A vent in the sloping front of a mower's hood must let warm air out and keep twigs thicker than 12 mm away from the valves behind it. The flat panel round it is 204 mm long down the slope and 390 mm wide at its top bend, widening to 543 mm at the lower bend. The opening starts 40 mm below the top bend, is 110 mm long, and widens from 330 to 380 mm; at least 40 % of the covered area should stay open. Sixty a year are needed, and they meet rain, chaff and vibration.

The screen is a flat sheet behind the panel, laser cut from 1.5 mm DC01 with its holes and outline in one go, then painted. It follows the opening's shape and laps 14 mm past its sides. That leaves a border for polyurethane adhesive, which also damps rattling, and keeps the sheet on the flat part of the panel, clear of both bends.

The holes are squares stood on their corners, 14 mm across the corners and 9.9 mm across the sides, so a 12 mm twig cannot pass. In staggered rows they leave straight bars 4.2 mm wide. Each hole opens 98 mm² of every 200 mm², which is 49 %.

Holes are cut only where their centres fall inside the opening, so at least 7 mm of the border stays solid.

The part in build123d (millimetres):

```python
"""Brow screen."""

import math
from build123d import *

UP = (0, 0, 1)
SCREEN = 1.5
BROW_VENT = [(40, -165, 20), (150, -190, 20), (150, 190, 20), (40, 165, 20)]
MESH_HOLE, MESH_PITCH = 14, 20


def closed(runs):
    """A face from corners and three-point arcs, with straight lines between them."""
    edges = []
    for run, following in zip(runs, runs[1:] + runs[:1]):
        if len(run) == 3:
            edges.append(Edge.make_three_point_arc(*run))
        if (following[0] - run[-1]).length > 1e-6:
            edges.append(Edge.make_line(run[-1], following[0]))
    return Face(Wire(edges))


def wraps(wheels):
    """The angles at which a band arrives at and leaves each wheel (u, v, radius), counter-clockwise."""
    leave = [math.atan2(b[1] - a[1], b[0] - a[0]) - math.acos((a[2] - b[2]) / math.dist(a[:2], b[:2])) for a, b in zip(wheels, wheels[1:] + wheels[:1])]
    return [(leave[k - 1], leave[k - 1] + (leave[k] - leave[k - 1]) % math.tau) for k in range(len(wheels))]


def hull(wheels, grow=0):
    """The face inside a band drawn round circles; radius 0 is a sharp corner."""
    return closed([[Vector(u + (r + grow) * math.cos(t), v + (r + grow) * math.sin(t)) for t in ((a, (a + b) / 2, b) if r + grow else (a,))]
                   for (u, v, r), (a, b) in zip(wheels, wraps(wheels))])


def circle_of(count, d, at=(0, 0), start=0):
    turns = [math.radians(start + 360 * k / count) for k in range(count)]
    return [(at[0] + d / 2 * math.cos(t), at[1] + d / 2 * math.sin(t)) for t in turns]


def within(at, corners):
    crossings = [(a[1] > at[1]) != (b[1] > at[1]) and at[0] < a[0] + (at[1] - a[1]) * (b[0] - a[0]) / (b[1] - a[1]) for a, b in zip(corners, corners[1:] + corners[:1])]
    return sum(crossings) % 2 == 1


def screen(rim, *windows):
    """A perforated sheet that laps 14 past the corners in rim, with diamond holes behind the windows."""
    step = MESH_PITCH // 2
    columns, rows = [range(min(c[k] for c in rim) // step, max(c[k] for c in rim) // step + 1) for k in (0, 1)]
    grid = [(i * step, j * step) for j in rows for i in columns if (i + j) % 2 == 0]
    holes = [Wire.make_polygon(circle_of(4, MESH_HOLE, at)) for at in grid if any(within(at, w) for w in windows)]
    with BuildPart() as p:
        extrude(Face(hull([(*c[:2], 14) for c in rim]).outer_wire(), holes), amount=SCREEN, dir=UP, clean=False)
    return p.part


result = screen(BROW_VENT, BROW_VENT)
```
